At each wheel of a 50 kg rover, one part joins the strut, the gearmotor and the axle's bearing housing. Four a year.

Datum: wheel axis and strut plane; z points outboard, y up the strut.
- Gearmotor, from inboard: 52 mm body, face at z = 4, pilot 32 x 3 mm, four M5 threads on a 42 mm circle, the first at 45 degrees.
- Bearing housing: seats at z = 12, pilot 59.95 x 1.7 mm, six M4 screws on a 70 mm circle, the first at 30 degrees.
- Strut: tube 28 mm outside, 22 inside, ending at y = 48; two M5 bolts along z at y = 60 and 80.
- Motor cover: 70.3 mm bore, seats at z = -12, O-ring at z = -22, three radial M3 screws at z = -16, at 30, 150 and 270 degrees (y is 90).
- Loads: 270 N sideways, 87 mm below the axis, with 270 N of wheel load at z = 98; drive torque 32 N m at peak, on a tyre of 140 mm radius.
- Sand and rain; motor heat leaves this way.

Everything must line up on one axis, and heat must get out, so I mill it in one piece from 6061-T6.

An 80 mm round body, 24 mm thick, has a 28 mm neck up to the strut. A 54 mm pocket takes the motor up to a 6 mm web. Outboard of the web, a 60 mm register centres the bearing housing. Inboard, a 70 mm spigot carries the cover. Its M3 threads are blind, so none leads past the O-ring.

A 21.8 mm stub, 44 long, fills the strut's end so that the bolts can't crush the tube. Its weakest section is at the first bolt: 270 x 0.147 + 270 x 0.098 = 66 N m on 571 mm³ gives 116 MPa even if the tube helps with nothing. At peak drive torque the ground pushes the tyre with 32/0.14 = 229 N, 200 mm below that bolt, which bends the stub at right angles to that, with 45,700/938 = 49 MPa. On a round stub the two make √(116² + 49²) = 126 MPa. The alloy yields near 240.

For lightness the stub is bored 11 mm, the spigot's mouth is relieved, and eight blind holes lie away from the neck. These leave only 1 mm of seat beside the register's chamfer, and the bearing housing has no O-ring there, so rain would creep in between bare faces. I therefore have the whole seat, round the screws too, thinly coated with anaerobic flange sealant at assembly. It lets the metal faces meet, so the housing still sits square. The motor's screws lie behind the housing, so at each change of motor the seat must be cleaned and coated afresh.

The model, in build123d:

```python
"""Drive mount."""

import math
from collections import namedtuple
from build123d import *

def sin(degrees):
    return math.sin(math.radians(degrees))


def cos(degrees):
    return math.cos(math.radians(degrees))


def ring(d, count, start=0):
    """Evenly spaced spots on a circle."""
    return [(d / 2 * cos(start + 360 * k / count), d / 2 * sin(start + 360 * k / count)) for k in range(count)]


def grid(us, vs):
    return [(u, v) for u in us for v in vs]


PITCH = {2.5: 0.45, 3: 0.5, 4: 0.7, 5: 0.8, 6: 1, 8: 1.25, 12: 1.75}
CLEAR = {3: 3.4, 4: 4.5, 5: 5.5, 6: 6.6, 8: 9}  # ISO 273
LEAD = 0.5
CENTRE = [(0, 0)]
MOUNT_D, MOUNT_T, SPIGOT_D, SPIGOT_L, MOUNT_POCKET, MOUNT_REGISTER = 80, 24, 70, 14, 54, 60
MOTOR_FACE, MOUNT_WEB, NECK_W, NECK_L, STUB_D, STUB_L, STUB_BORE = 4, 6, 28, 48, 21.8, 44, (11, 36)
STRUT_BOLTS = (60, 80)
SPIGOT_RELIEF = (65, 7)  # for lightness, short of the cover's screws
HOUSING_SCREWS = ring(70, 6, 30)
MOUNT_HOLES = [(u, v) for u, v in ring(70, 6, 10) + ring(70, 6, 50) if v < 10]
MOUNT_HOLE = (7, 20)
COVER_SCREW_Z = -16
COVER_SCREWS = (30, 150, 270)
COVER_CABLE_Z = -70
Motor = namedtuple("Motor", "barrels pilot screws thread shaft length drive key socket plug")  # drive: the key's width
WHEEL_MOTOR = Motor(((52, 66), (52, 46), (36, 20)), (32, 3), ring(42, 4, 45), 5, 12, 25, 4, 18, COVER_CABLE_Z - MOTOR_FACE, 16)
WAYS = {"+X": (1, 0, 0), "-X": (-1, 0, 0), "+Y": (0, 1, 0), "-Y": (0, -1, 0), "+Z": (0, 0, 1), "-Z": (0, 0, -1)}


def frame(origin, z, x=None):
    return Location(Plane(origin, x_dir=x, z_dir=z))


def on(spots, level, out="+Z"):
    """Places on a face at that level, their z pointing out of it; a spot holds the other two coordinates."""
    axis, places = "XYZ".index(out[1]), []
    for spot in spots:
        origin = list(spot)
        origin.insert(axis, level)
        places.append(frame(origin, WAYS[out], (0, 1, 0) if axis == 0 else (1, 0, 0)))
    return places


def broken(corners):
    """A polygon's points; a corner's third figure is its chamfer."""
    points = []
    for before, corner, after in zip([corners[-1], *corners], corners, [*corners[1:], corners[0]]):
        here = Vector(*corner[:2])
        for other in (before, after) if len(corner) > 2 else (corner,):
            step = Vector(*other[:2]) - here
            points.append(tuple(here + step.normalized() * corner[2] if len(corner) > 2 else here)[:2])
    return points


def closed(runs):
    """A face from points and three-point arcs, joined by lines."""
    edges = []
    for run, following in zip(runs, [*runs[1:], runs[0]]):
        if len(run) == 3:
            edges.append(Edge.make_three_point_arc(*run))
        if (run[-1] - following[0]).length > 1e-6:
            edges.append(Edge.make_line(run[-1], following[0]))
    face = Face(Wire(edges))
    return face if face.normal_at().Z > 0 else -face


def slab(face, start, end, plane=Plane.XY, mode=Mode.ADD):
    """Extrudes a face between two levels of a plane."""
    extrude(plane.offset(start) * face, amount=end - start, dir=plane.z_dir, mode=mode)


def spun(*corners):
    """The solid of a (radius, z) outline about the z axis."""
    return Solid.revolve(Face(Wire.make_polygon([(r, 0, z) for r, z in broken(corners)])), 360, Axis.Z)


def turned(*corners, mode=Mode.ADD):
    revolve(Face(Wire.make_polygon([(r, 0, z) for r, z in broken(corners)])), Axis.Z, mode=mode)


def sink(places, *outline):
    """Cuts a round feature, given from its mouth inward, at each place."""
    with Locations(*places):
        add(spun((0, 0), *outline, (0, outline[-1][1])) if outline[-1][0] else spun((0, 0), *outline), mode=Mode.SUBTRACT)


def drill(places, d, depth, lead=0):
    sink(places, *([(d / 2 + lead, 0), (d / 2, -lead)] if lead else [(d / 2, 0)]), (d / 2, -depth))


def blind(places, d, depth):
    sink(places, (d / 2, 0), (d / 2, -depth), (0, -depth - 0.3 * d))


def tap(places, d, depth):
    """A blind thread, drilled three pitches deeper."""
    core, drilled = round(d - PITCH[d], 1), depth + math.ceil(3 * PITCH[d])
    sink(places, (d / 2, 0), (d / 2, -depth), (core / 2, -depth), (core / 2, -drilled), (0, -drilled - 0.3 * core))


def cover_screws(r):
    return [frame((r * cos(a), r * sin(a), COVER_SCREW_Z), (cos(a), sin(a), 0)) for a in COVER_SCREWS]


def mount_outline(neck):
    r, w, blend = MOUNT_D / 2, NECK_W / 2, 9
    centre = Vector(w + blend, math.sqrt((r + blend) ** 2 - (w + blend) ** 2))
    touch = centre * (r / (r + blend))
    arc = (touch, centre + ((touch - centre).normalized() + Vector(-1, 0)).normalized() * blend, centre - Vector(blend, 0))
    left = tuple(Vector(-p.X, p.Y) for p in arc[::-1])
    return closed([(left[2], Vector(0, -r), touch), arc, (Vector(w, neck),), (Vector(-w, neck),), left])


half = MOUNT_T / 2
with BuildPart() as mount:
    slab(mount_outline(NECK_L), -half, half)
    turned((0, -half), (SPIGOT_D / 2, -half), (SPIGOT_D / 2, -half - SPIGOT_L, 1), (0, -half - SPIGOT_L))
    with Locations(*on(CENTRE, NECK_L, "+Y")):
        add(spun((0, 0), (STUB_D / 2, 0), (STUB_D / 2, STUB_L, LEAD), (0, STUB_L)))
    drill(on(CENTRE, -half - SPIGOT_L, "-Z"), *SPIGOT_RELIEF)
    drill(on(CENTRE, SPIGOT_RELIEF[1] - half - SPIGOT_L, "-Z"), MOUNT_POCKET, half + SPIGOT_L - SPIGOT_RELIEF[1] + MOTOR_FACE, LEAD)
    drill(on(CENTRE, half), MOUNT_REGISTER, half - MOTOR_FACE - MOUNT_WEB, LEAD)
    drill(on(CENTRE, half), WHEEL_MOTOR.pilot[0], MOUNT_T)
    drill(on(WHEEL_MOTOR.screws, MOTOR_FACE + MOUNT_WEB), CLEAR[5], MOUNT_WEB)
    tap(on(HOUSING_SCREWS, half), 4, 11)
    blind(on(MOUNT_HOLES, half), *MOUNT_HOLE)  # the seat around them is coated with flange sealant at assembly
    blind(on(CENTRE, NECK_L + STUB_L, "+Y"), *STUB_BORE)
    drill(on(grid([0], STRUT_BOLTS), half), CLEAR[5], MOUNT_T)
    tap(cover_screws(SPIGOT_D / 2), 3, 4.5)  # blind, so that none passes the O-ring by

result = mount.part
```
